- The outermost of three nested shafts in a robot's forearm. It takes a belt pulley's torque forward to a reducer.
- Distances run forward from the rear face of its only bearing, a 6909 (45 × 68 × 12) in the forearm's bulkhead.
- Pulley: 45 mm bore on the shaft from −22 to 0 mm, with a keyway for a 6 × 4 × 12 key. The outer ring (42 mm) of the next shaft's bearing rests on the shaft's rear end.
- Reducer input: 45 mm bore with the same keyway, from its mouth at 628 mm to a floor at 654 mm. It has bearings of its own and must not be pushed endways.
- The next shaft inside is 32 mm across and turns at another speed.
- A cable pipe crosses 28.8 mm from the axis.
- Peak 12 Nm, up to 2,990 rpm.
- 400 a year.

A shaft within a shaft means a tube, and the neighbours leave a narrow band for it: 32 mm inside, 28.8 mm of radius outside. Drawn 42CrMo4 tube of 48 × 36 mm gives the inner shaft 2 mm all round and the pipe 4.8 mm.

Torque hardly matters at 12 Nm. Whirling could, over some 640 mm between supports, but a tube of this size has its critical speed near 17,700 rpm, (π/L)² × 15 mm × √(E/ρ), far above 2,990.

The bearing alone locates the shaft. It rests on the shoulder at 12 mm, and the rear seat is ground to 45.02 mm for bearing and pulley together. In front the journal is 44.94 mm and slides in the reducer's bore. Shoulder and tip both stop 1 mm short, so heat or tolerances can't load the reducer.

Both ends are turned on the tube, and a keyseat 2.2 mm deep is milled in each.

The model, in CadQuery:

```python
"""Roll shaft, along z, which points forward. The bearing's rear face, from which the brief's distances run, lies at z = -928."""

import cadquery as cq

LEAD = 0.8  # lead-in chamfer of seats and spigots
PLAY = 0.06
SNUG = 0.01

# A DIN 6885 key on a shaft of diameter d, sunk so deep.
KEY_D, KEY_W, KEY_H, KEY_SUNK, KEY_LENGTH = 45, 6, 4, 2.2, 12
KEY_FLOOR = KEY_D / 2 - KEY_SUNK

END_FLOAT = 1  # the roll shaft is located by its rear bearing alone: its front shoulder and tip stand clear of the reducer's input, in which its key slides
SHAFT_4 = [(18, -950), (22.5 + SNUG, -950), (22.5 + SNUG, -916), (24, -916), (24, -300 - END_FLOAT), (22.5 - PLAY / 2, -300 - END_FLOAT),
           (22.5 - PLAY / 2, -274 - END_FLOAT), (18, -274 - END_FLOAT)]
SHAFT_KEYS = [-939, -287]

shaft = (
    cq.Workplane("XZ")
    .polyline(SHAFT_4)
    .close()
    .revolve(360, (0, 0, 0), (0, 1, 0))
)
shaft = shaft.faces("<Z").edges().chamfer(0.5)
shaft = shaft.faces(">Z").edges(cq.selectors.RadiusNthSelector(0)).chamfer(0.5)
shaft = shaft.faces(">Z").edges(cq.selectors.RadiusNthSelector(-1)).chamfer(LEAD)

keyseats = (
    cq.Workplane("YZ", origin=(KEY_FLOOR, 0, 0))
    .pushPoints([(0, z) for z in SHAFT_KEYS])
    .slot2D(KEY_LENGTH, KEY_W, 90)
    .extrude(KEY_H)
)

result = shaft.cut(keyseats)
```
